The lead of a motor ends in a ten-way plug, and its loose cores behind the plug need covering. Design the boot that hides them. Distances are measured back along the cable from the plug's mating face.

- Plug: 22.2 x 9.6 mm, 19.6 long, with a latch standing 3.2 mm above one broad side.
- The mating housing, 23.8 x 11.6 mm plus its latch part, comes 9.6 mm over the plug and must enter the boot too.
- The jacket, 8.5 mm thick, ends at 41.8. From there ten cores spread out to the plug.
- A shrunk sleeve, 9.2 mm outside, lies on the jacket from 45.3 to 65.3.
- A fitter slides the boot back by hand to press the latch, then forward again. It must stay where it is put, without clips or glue.
- Indoor use; 30,000 a year.

Staying put by friction and sliding by hand both ask for something soft, so the boot is soft PVC. Its neck is 8.8 mm inside and stretches over the 9.2 mm sleeve.

It is 60 mm long and covers the plug to 0.2 mm past its mating face. From the round neck the room widens over the stretch where the cores spread, then runs almost straight to a mouth of 24.3 x 14.5 mm. That leaves 0.5 mm across the mating housing's width, and height for the latch. The mouth's edge is rounded to lead the housing in.

Walls are 1.4 mm at the neck, about 1.6 at the shoulder and 1.0 at the mouth. The room grows all the way to the mouth, so the moulding core draws straight out. Outside, the boot is widest at the shoulder, about 27 x 17 mm, and the mould parts along its widest line.

The model, in CadQuery:

```python
"""Boot. z runs from the neck's end, at 0, to the mouth, at 60; the plug's mating face lies at z = 59.8."""

import cadquery as cq

BOOT_L, BOOT_SHOULDER = 60, 40
BOOT_SKIN = [(0, 11.6, 11.6, 5.8), (21, 12.4, 12.4, 6.2), (BOOT_SHOULDER, 27.2, 17.2, 2.6), (BOOT_L, 26.3, 16.5, 2)]
BOOT_ROOM = [(0, 8.8, 8.8, 4.4), (21, 9.2, 9.2, 4.6), (BOOT_SHOULDER, 23.9, 14.1, 1), (BOOT_L, 24.3, 14.5, 1)]


def boot_body(rows):
    """A smooth body through rows (z, width, thickness, corner radius), with the bends between them eased."""
    def sizes(z):
        (z0, *a), (z1, *b) = next(pair for pair in zip(rows, rows[1:]) if z <= pair[1][0] or pair[1] == rows[-1])
        return cq.Vector(*a) + (cq.Vector(*b) - cq.Vector(*a)) * ((z - z0) / (z1 - z0))

    sections = []
    for z in range(0, BOOT_L + 1, 2):
        width, thickness, radius = ((sizes(z - 2) + sizes(z) + sizes(z + 2)) * (1 / 3)).toTuple()
        section = cq.Face.makePlane(thickness, width)
        section = section.fillet2D(min(radius, thickness / 2 - 0.03), section.Vertices())
        sections.append(section.outerWire().moved(cq.Location(cq.Vector(0, 0, z))))
    return cq.Workplane(obj=cq.Solid.makeLoft(sections)).clean()


result = (
    boot_body(BOOT_SKIN)
    .cut(boot_body(BOOT_ROOM))
    .faces(">Z").edges().fillet(0.45)  # the rounded lip leads the mating housing in
)
```
